Design the upper cover of a micro servo that hangs by it in a 23 × 12 mm opening; in mm, x runs from the case centre and z from the servo's underside. It sits on the middle case at z 15.8 over a 0.8 high lip (20.8 × 9.8, stepped in by 1.7 at each corner to pass round the screws), takes four 1 mm screws at 19.7 × 8.7 reaching z 18.95, and mounts at z 17.5 by 4.2 holes 27.6 apart, open outwards by 2.6 slots. At x −5.5 it holds an 8 × 2 ball bearing (underside z 23.15, outer ring's bore 7.3, 70 N sideways) round a 5 mm shaft leaving upwards, above gears 9.9 across up to z 21.7, and must halt the shaft's stop (1.6 wide, 4.85 out, up to z 23.0, 55 N) 90° either side of −x; at x 0.5 it holds a 1.2 gear pin up to z 24.7, over a 9.6 gear to z 19.2 and a 3.24 pinion to z 21.84. A 5 × 9 label goes on top; 100,000 a year.

I mould this in PA6-GF30 in a plain two-plate mould parted under the ears, since every hole and slot runs along z.

The 9.9 mm gears nearly fill the width, so round recesses of 10.2 mm cut into the side walls and leave about 0.65 mm beside them. An 11.4 mm turret covers the output gear, and a lower lobe covers the pinion.

Six crush ribs grip the bearing. The lip above it is relieved inside 7.3 mm, so it touches the outer ring only, and a 5.2 mm hole passes the shaft. Two lugs with flat faces 0.8 mm past the shaft's centre meet the 1.6 mm stop squarely at 90°. The pin ends in a blind hole between three flats, in a boss that also keeps the gear below it down.

Corner columns have 0.8 mm pilot holes, 4 mm deep, in which the screws form their thread. The ears are 1.7 mm thick, with a rib along each edge to stiffen them beside the holes.

The model, in build123d:

```python
"""Top cover."""

import functools
import math
from build123d import *

LENGTH, WIDTH, CORNER = 22.5, 11.5, 1.0
Z_COVER = 15.8
Z_TOP = 21.3
Z_LOBE = 24.4
Z_TURRET = 24.6
Z_RING = 25.9
DRAFT, STEEP_DRAFT, EDGE, SMALL_EDGE, SEAM_EDGE = 0.5, 6, 0.3, 0.15, 0.1
Z_EAR, EAR_THICK, EAR_SPAN, EAR_CORNER = 17.5, 1.7, 31.6, 0.9
EAR_PITCH, EAR_HOLE, EAR_SLOT = 27.6, 4.2, 2.6
RIB_SPAN, RIB_WIDE, RIB_HIGH, BLEND = 26.8, 1.5, 0.9, 0.25
X_OUT, TURRET_D, RING_D, SHAFT_HOLE = -5.5, 11.4, 9.4, 5.2
X_LOBE, LOBE_D, BOSS_D, WEB_WIDE, Z_WEB = 0.65, 5.8, 2.6, 2.4, 25.4
X_LABEL, LABEL_X, LABEL_Y, LABEL_CORNER = 7.4, 5.0, 9.0, 0.6
LABEL_GAP = 0.1
LABEL_RECESS = 0.12
WALL, INNER_EDGE, PLAY, Z_DECK = 0.8, 0.25, 0.04, 15.4
LEAD_IN, SMALL_LEAD_IN, BREAK = 0.3, 0.15, 0.08  # the smaller ones where a wall is too thin for more
ROOM_CORNER = 0.4
WHEEL_ROOM = 10.2
LOBE_ROOM = 4.2
PIN_BOSS_D = 2.6
CRUSH_D = 0.8
CRUSH, PIN_CRUSH = 0.04, 0.007  # ribs and flats in the moulded seats give way by this and take up their scatter; more would split the pin's bosses
SCREW_INSET, SCREW_HOLE, SCREW_PILOT, PILOT_DEEP, COLUMN_D = 1.4, 1.1, 0.8, 4.0, 2.2
SCREW_PITCH_X, SCREW_PITCH_Y = LENGTH - 2 * SCREW_INSET, WIDTH - 2 * SCREW_INSET
PINION, WHEEL = (0.3, 8, 0.5, 0.9), (0.3, 32, -0.5, 1)
X_PIN = X_OUT + PINION[0] * (PINION[1] + WHEEL[1]) / 2
FACE_1, FACE_2, FACE_3, FACE_OUT = 1.2, 0.7, 1.1, 2.2
WHEEL_GAP = 0.3
CASE_GAP = 0.2
Z_WHEEL_1 = Z_DECK + CASE_GAP
Z_WHEEL_2 = Z_WHEEL_1 + FACE_1 + WHEEL_GAP
Z_WHEEL_3 = Z_WHEEL_2 + FACE_2 + WHEEL_GAP
Z_OUTPUT = Z_WHEEL_3 + FACE_3 + WHEEL_GAP
Z_STOP = Z_OUTPUT + FACE_OUT + CASE_GAP
PIN_D = 1.2
BEARING_D = 8
BEARING_WIDE = 2
OUTER_RING_BORE = 7.3
BEARING_LIP, LIP_RELIEF, BEARING_RIBS = 0.75, 0.05, 6
Z_BEARING = Z_RING - BEARING_LIP - BEARING_WIDE
STOP_WIDE = 1.6
STOP_ROOM = 9.9
LUG_LONG = 1.6
LUG_BORE = BEARING_D + 0.1
UP = (Align.CENTER, Align.CENTER, Align.MIN)
DOWN = (Align.CENTER, Align.CENTER, Align.MAX)


def level(z):
    return Plane.XY.offset(z)


def drafted(height):
    """What a width gains over that height by the draft of both its walls."""
    return 2 * height * math.tan(math.radians(DRAFT))


def screw_places():
    return GridLocations(SCREW_PITCH_X, SCREW_PITCH_Y, 2, 2)


def room_outline(grow=0.0):
    """The inside of the case walls."""
    with BuildSketch(mode=Mode.PRIVATE) as outline:
        RectangleRounded(LENGTH - 2 * WALL + 2 * grow, WIDTH - 2 * WALL + 2 * grow, ROOM_CORNER)
    return outline.sketch


def column_outline(grow=0.0):
    """The top cover's four screw columns, which run out into its corners."""
    with BuildSketch(mode=Mode.PRIVATE) as outline:
        with GridLocations(SCREW_PITCH_X + COLUMN_D, SCREW_PITCH_Y + COLUMN_D, 2, 2):
            RectangleRounded(2 * (COLUMN_D + grow), 2 * (COLUMN_D + grow), COLUMN_D / 2 + grow)
    return outline.sketch


def crush_rib(long, draft=0.0):
    """A round rib that hangs from z = 0, with a lead-in at its lower end."""
    with BuildPart(mode=Mode.PRIVATE) as rib:
        with BuildSketch():
            Circle(CRUSH_D / 2)
        extrude(amount=-long, taper=draft)
        chamfer(rib.edges().group_by(Axis.Z)[0], SMALL_LEAD_IN)
    return rib.part


def crush_hole(d, deep, flats, crush=CRUSH):
    """A seat for a round part of diameter d, rising from z = 0: a clear bore with flats that grip, and a lead-in at its mouth."""
    with BuildPart(mode=Mode.PRIVATE) as hole:
        with BuildSketch():
            Circle(d / 2 + PLAY)
            RegularPolygon(d / 2 - crush, flats, major_radius=False, rotation=180 / flats, mode=Mode.INTERSECT)
        extrude(amount=deep)
        Cone(d / 2 - crush + LEAD_IN, d / 2 - crush - BREAK, LEAD_IN + BREAK, align=UP)
    return hole.part


@functools.cache
def top_cover_room():
    """The hollow of the top cover, up to the lip over the bearing"""
    with BuildPart(mode=Mode.PRIVATE) as room:
        with BuildSketch(level(Z_COVER)):
            add(room_outline())
        extrude(amount=Z_TOP - WALL - Z_COVER, taper=DRAFT)
        fillet(room.edges().group_by(Axis.Z)[-1], INNER_EDGE)
        with BuildSketch(level(Z_TOP - WALL)):
            add(column_outline(drafted(Z_TOP - WALL - Z_COVER) / 2))
        extrude(amount=Z_COVER - Z_TOP + WALL, taper=DRAFT, mode=Mode.SUBTRACT)
        # Round recesses for the wheels on the gear pin and under the turret, and a narrower one for the stop
        with BuildSketch(level(Z_COVER)):
            with Locations((X_PIN, 0)):
                Circle(WHEEL_ROOM / 2)
        extrude(amount=Z_TOP - WALL - Z_COVER, taper=DRAFT)
        with BuildSketch(level(Z_COVER)):
            with Locations((X_OUT, 0)):
                Circle(WHEEL_ROOM / 2)
        extrude(amount=Z_STOP - Z_COVER, taper=DRAFT)
        with Locations((X_OUT, 0, Z_STOP)):
            Cylinder(STOP_ROOM / 2, Z_BEARING - Z_STOP, align=UP)
        with BuildSketch(level(Z_TOP - WALL)):
            SlotCenterPoint((X_LOBE - LOBE_ROOM / 4, 0), (X_LOBE, 0), LOBE_ROOM)
        extrude(amount=Z_BEARING - Z_TOP + WALL, taper=DRAFT)
        # The pin's boss, which also keeps the pinion below it down, with its gear
        with Locations((X_PIN, 0, Z_STOP)):
            Cylinder(PIN_BOSS_D / 2, Z_BEARING - Z_STOP, align=UP, mode=Mode.SUBTRACT)
        # Bearing seat; its lip touches the outer ring only, and crush ribs take up the moulding's tolerance
        seat, z_lip = (BEARING_D + PLAY) / 2, Z_BEARING + BEARING_WIDE
        with BuildSketch(Plane.XZ.shift_origin((X_OUT, 0, 0))):
            Polygon((0, Z_BEARING), (seat + LEAD_IN, Z_BEARING), (seat, Z_BEARING + LEAD_IN), (seat, z_lip), (OUTER_RING_BORE / 2, z_lip),
                    (OUTER_RING_BORE / 2, z_lip + LIP_RELIEF), (0, z_lip + LIP_RELIEF), align=None)
        revolve(axis=Axis((X_OUT, 0, 0), (0, 0, 1)))
        with Locations((X_OUT, 0, z_lip)):
            with PolarLocations((BEARING_D + CRUSH_D) / 2 - CRUSH, BEARING_RIBS):
                add(crush_rib(BEARING_WIDE - LEAD_IN), mode=Mode.SUBTRACT)
        # The two stop lugs
        with BuildSketch(level(Z_STOP)):
            with Locations((X_OUT + STOP_WIDE / 2 + LUG_LONG / 2, 0)):
                Rectangle(LUG_LONG, WIDTH)
            with Locations((X_OUT, 0)):
                Circle(LUG_BORE / 2, mode=Mode.SUBTRACT)
        extrude(amount=Z_BEARING + LEAD_IN - Z_STOP, mode=Mode.SUBTRACT)
        # Blind holes for the gear pin and the screws
        with Locations((X_PIN, 0, Z_STOP)):
            add(crush_hole(PIN_D, Z_RING - WALL - Z_STOP, 3, PIN_CRUSH))
        with Locations((0, 0, Z_COVER)):
            with screw_places():
                Cylinder(SCREW_PILOT / 2, PILOT_DEEP, align=UP)
                Cone(SCREW_HOLE / 2, SCREW_PILOT / 2, LEAD_IN, align=UP)
    return room.part


def ear_ribs():
    """The round-ended ribs along the ears' edges, blended into the ears."""
    z_face, wide = Z_EAR + EAR_THICK, RIB_WIDE + SMALL_EDGE
    places = GridLocations(0, WIDTH - RIB_WIDE + SMALL_EDGE, 1, 2).local_locations
    with BuildPart(mode=Mode.PRIVATE) as ribs:
        with BuildSketch(level(z_face)):
            with Locations(places):
                SlotOverall(RIB_SPAN + 2 * BLEND, wide + 2 * BLEND)
        extrude(amount=-EAR_THICK / 2)
        with BuildSketch(level(z_face)):
            with Locations(places):
                SlotOverall(RIB_SPAN, wide)
        extrude(amount=RIB_HIGH, taper=STEEP_DRAFT)
        fillet(ribs.edges().group_by(Axis.Z)[-1], SMALL_EDGE)
        fillet([edge for face in ribs.faces().filter_by(Plane.XY).group_by(Axis.Z)[1] for edge in face.inner_wires()[0].edges()], BLEND)
        # They end flush with the case's sides
        with BuildSketch(level(Z_EAR)):
            Rectangle(EAR_SPAN, WIDTH)
        extrude(amount=Z_TOP - Z_EAR, taper=DRAFT, mode=Mode.INTERSECT)
    return ribs.part


with BuildPart() as cover:
    with BuildSketch(level(Z_COVER)):
        RectangleRounded(LENGTH, WIDTH, CORNER)
    extrude(amount=Z_EAR - Z_COVER)
    fillet(cover.edges().group_by(Axis.Z)[0], SEAM_EDGE)
    with BuildSketch(level(Z_EAR)):
        RectangleRounded(LENGTH, WIDTH, CORNER)
    extrude(amount=Z_TOP - Z_EAR, taper=DRAFT)
    fillet(cover.edges().group_by(Axis.Z)[-1], EDGE)
    # Slotted ears, with a rib along each edge and a blend to the end wall
    with BuildPart() as ears:
        with BuildSketch(level(Z_EAR)):
            RectangleRounded(EAR_SPAN, WIDTH, EAR_CORNER)
        extrude(amount=EAR_THICK, taper=DRAFT)
        fillet(ears.edges().group_by(Axis.Z)[-1], SMALL_EDGE)
    add(ear_ribs())
    root = (LENGTH - drafted(EAR_THICK)) / 2
    with BuildSketch(Plane.XZ.shift_origin((0, 0, Z_EAR + EAR_THICK))):
        Rectangle(2 * (root + BLEND), BLEND, align=(Align.CENTER, Align.MIN))
        with Locations((-root - BLEND, BLEND), (root + BLEND, BLEND)):
            Circle(BLEND, mode=Mode.SUBTRACT)
    extrude(amount=WIDTH / 2 - CORNER, both=True)
    with BuildSketch(Plane.XZ.shift_origin((EAR_PITCH / 2, 0, Z_EAR)), mode=Mode.PRIVATE) as eye:
        Rectangle(EAR_HOLE / 2 + SEAM_EDGE, EAR_THICK, align=(Align.MIN, Align.MIN))
        with Locations((EAR_HOLE / 2 + SEAM_EDGE, EAR_THICK - SEAM_EDGE)):
            Circle(SEAM_EDGE, mode=Mode.SUBTRACT)
            Rectangle(2 * SEAM_EDGE, EAR_THICK, align=(Align.CENTER, Align.MAX), mode=Mode.SUBTRACT)
    with BuildPart(mode=Mode.SUBTRACT):
        revolve(eye.sketch, Axis((EAR_PITCH / 2, 0, 0), (0, 0, 1)))
        with Locations((EAR_SPAN / 2, 0, Z_EAR)):
            Box(EAR_SPAN - EAR_PITCH, EAR_SLOT, EAR_THICK, align=UP)
        mirror(about=Plane.YZ)
    # Turret over the output gear, and the slightly lower lobe over the last pinion
    z_foot = Z_TOP - 2 * EDGE
    with BuildPart() as turret:
        with BuildSketch(level(z_foot)):
            with Locations((X_OUT, 0)):
                Circle(TURRET_D / 2)
        extrude(amount=Z_TURRET - z_foot, taper=DRAFT)
        fillet(turret.edges().group_by(Axis.Z)[-1], SMALL_EDGE)
    with BuildPart() as lobe:
        with BuildSketch(level(z_foot)):
            SlotCenterPoint((X_LOBE - LOBE_D / 4, 0), (X_LOBE, 0), LOBE_D)
        extrude(amount=Z_LOBE - z_foot, taper=DRAFT)
        fillet(lobe.edges().group_by(Axis.Z)[-1], SMALL_EDGE)
    # Bearing ring and pin boss, tied by a web
    with BuildPart() as ring:
        with BuildSketch(level(Z_TURRET)):
            with Locations((X_OUT, 0)):
                Circle(RING_D / 2)
        extrude(amount=Z_RING - Z_TURRET, taper=DRAFT)
        fillet(ring.edges().group_by(Axis.Z)[-1], SMALL_EDGE)
    with BuildPart() as boss:
        with BuildSketch(level(Z_LOBE)):
            with Locations((X_LOBE, 0)):
                Circle(BOSS_D / 2)
        extrude(amount=Z_RING - Z_LOBE, taper=STEEP_DRAFT)
        fillet(boss.edges().group_by(Axis.Z)[-1], SMALL_EDGE)
    with BuildPart() as web:
        with BuildSketch(level(Z_LOBE)):
            with Locations((X_LOBE, 0)):
                Rectangle(BOSS_D, WEB_WIDE, align=(Align.MAX, Align.CENTER))
        extrude(amount=Z_WEB - Z_LOBE, taper=STEEP_DRAFT)
        fillet(web.edges().group_by(Axis.Z)[-1].filter_by(Axis.X), SMALL_EDGE)
    with BuildSketch(level(Z_TOP)):
        with Locations((X_LABEL, 0)):
            RectangleRounded(LABEL_X + 2 * LABEL_GAP, LABEL_Y + 2 * LABEL_GAP, LABEL_CORNER + LABEL_GAP)
    extrude(amount=-LABEL_RECESS, mode=Mode.SUBTRACT)
    add(top_cover_room(), mode=Mode.SUBTRACT)
    with Locations((X_OUT, 0, Z_RING)):
        Cylinder(SHAFT_HOLE / 2, BEARING_LIP, align=DOWN, mode=Mode.SUBTRACT)

result = cover.part
```
